A 6 kg wire feeder rides on a welding robot's elbow, and this part joins the two. Take the origin on the elbow's flat platform, under the feeder's centre line: the platform has M6 threads at x = 66 and 104 mm, y = -30 and 20 mm. The feeder's side faces are at y = ±70 mm, each with M5 nuts 41 mm above the platform at x = -68, -44, 76 and 100 mm, and its underside is 25 mm above the platform. Allow three times the feeder's weight in any direction, with spatter and dust about. Yearly need: 2,000.

The platform's screws are near the middle and the feeder's are on its flanks, so the simplest link is a U-shaped channel that the feeder drops into. It is cut from 3 mm 5052-H32 sheet, which bends without cracking at a 3 mm inner radius, then bent twice and painted.

The channel is 141 ± 0.5 mm wide inside, to fit over the feeder's faces, and 198 mm long, from x = -82 to 116, so every side hole has sheet round it. The walls rise 51 mm, which leaves 10 mm above the M5 holes' centres. An inside width of 140 mm, the feeder's own, would leave no room for paint or for the scatter of the bends, and the feeder might jam instead of dropping in. Even the narrowest channel, at 140.5 mm, leaves 0.5 mm for the paint; from the widest, the M5 screws draw each wall in by 0.75 mm at most.

The floor takes up 3 of the 25 mm under the feeder. The remaining 22 mm clears the M6 heads, so the saddle is screwed down first and the feeder is then fixed from the sides. Three times the weight is 6 × 9.81 × 3 = 177 N, shared by eight M5 screws.

CAD program (FreeCAD, mm):

```python
"""Feeder saddle. The origin here is 123 mm above the brief's, so the saddle's underside lies at z = -123; x and y are the same."""

import FreeCAD as App
import Part
from FreeCAD import Vector

METRIC = {3: (0.5, 2.5, 3.4, 5.5, 2.5, 6.5), 4: (0.7, 3.3, 4.5, 7, 3, 8), 5: (0.8, 4.2, 5.5, 8.5, 4, 9.5), 6: (1, 5, 6.6, 10, 5, 11), 8: (1.25, 6.8, 9, 13, 6, 15), 10: (1.5, 8.5, 11, 16, 8, 18)}


def grid(xs, ys):
    return [(x, y) for x in xs for y in ys]


ELBOW_RISE = 195
PLATFORM = 72
SADDLE_SCREWS = grid((66, 104), (-30, 20))  # M6, x and y
FEEDER_Y = 70
SADDLE_ROOM = 0.5  # on each side of the feeder, for paint and the scatter of the bends: the inside width is 141, within 0.5
SHEET = 3
SADDLE_X = (-82, 116)
SADDLE_TOP = -72
SADDLE_Z = PLATFORM - ELBOW_RISE
TRAY_SCREWS = grid((-68, -44, 76, 100), (-82,))  # M5, x and z, in both walls


def rounded(x0, x1, y, z0, z1, r):
    """Block from -y to y, with its two lower edges along x rounded."""
    block = Part.makeBox(x1 - x0, 2 * y, z1 - z0, Vector(x0, -y, z0))
    edges = [e for e in block.Edges
             if abs(e.CenterOfMass.z - z0) < 0.01 and abs(abs(e.CenterOfMass.y) - y) < 0.01]
    return block.makeFillet(r, edges)


SADDLE_Y = FEEDER_Y + SADDLE_ROOM + 1.5  # the middle of each wall

# Bent sheet, with an inner radius equal to its thickness
outside = rounded(*SADDLE_X, SADDLE_Y + SHEET / 2, SADDLE_Z, SADDLE_TOP, 2 * SHEET)
inside = rounded(SADDLE_X[0] - 1, SADDLE_X[1] + 1, SADDLE_Y - SHEET / 2, SADDLE_Z + SHEET, SADDLE_TOP + 1, SHEET)
saddle = outside.cut(inside)

# Clearance holes
holes = [Part.makeCylinder(METRIC[6][2] / 2, SHEET + 2, Vector(x, y, SADDLE_Z - 1)) for x, y in SADDLE_SCREWS]
holes += [Part.makeCylinder(METRIC[5][2] / 2, 2 * (SADDLE_Y + SHEET), Vector(x, -SADDLE_Y - SHEET, z), Vector(0, 1, 0))
          for x, z in TRAY_SCREWS]
saddle = saddle.cut(holes)

result = saddle.removeSplitter()
Part.show(result)
```
